- Filling opening of a drone's 10 litre pesticide tank, poured into from a can.
- Datum: the tank's top face, on the opening's axis; heights upward.
- Tank: HDPE, 3 mm wall, 50 mm hole; the land round it is flat to at least 56 mm across.
- Screw cap: 56 x 3 mm internal thread, skirt down to 7 mm. Its flat seal, 45 to 56.8 mm across, has its free face at 21.6 mm and wants 0.4 mm of squeeze.
- A lift-out sieve hangs inside: 44 mm body under a 48 mm rim, 1.3 mm thick. The cap must not press on it.
- The cap is tightened by hand to 2 N m.
- Liquid must not leak in flight or on a slope.
- One per drone, 200 a year.

Because the tank is HDPE, the neck is too: the two can then be spin-welded with no seal or screw between them. At 200 a year it is turned from bar, which also gives a clean thread.

A 49.8 mm spigot, 2.5 mm long, centres it in the hole without reaching through the wall. The flange is 62 mm across and 3 mm thick. Counting only the flat land from 50 to 56 mm, the weld has 500 mm², and 2 N m of cap torque shears it by about 0.15 MPa.

Above a 52 mm relief comes the 56 x 3 thread, starting at 9 mm. The relief lets the thread run out and keeps 3 mm of wall round the 46 mm bore. The top face stands at 22 mm, which squeezes the seal by 0.4 mm. A counterbore of 48.5 mm, 2.2 mm deep, takes the sieve's rim and leaves it 0.9 mm below that face. It needs that depth because inside the counterbore the seal hangs 0.4 mm below the face: at 1.5 mm deep the rim would lie only 0.2 mm below the face, and the closed cap would press the seal 0.2 mm into it. With its floor at a height of 19.8 mm, the rim lies 0.5 mm clear of the seal, and the cap seals on the neck alone.

The model, in CadQuery:

```python
"""Filler neck."""

import cadquery as cq

FILLER_D = 56
FILLER_BORE = 46
FILLER_HOLE = 50
SPIGOT_L = 2.5
NECK_OUT = [(FILLER_HOLE - 0.2, -SPIGOT_L), (FILLER_HOLE - 0.2, 0), (62, 0), (62, 3), (52, 3), (52, 9), (FILLER_D, 9), (FILLER_D, 20), (52, 22)]
NECK_IN = [(FILLER_BORE, -SPIGOT_L), (FILLER_BORE, 19.8), (48.5, 19.8), (48.5, 22)]  # the counterbore keeps the sieve's rim clear of the cap's seal

result = (
    cq.Workplane("XZ")
    .polyline([(d / 2, z) for d, z in [*NECK_OUT, *NECK_IN[::-1]]])
    .close()
    .revolve(360, (0, 0), (0, 1))
)
```
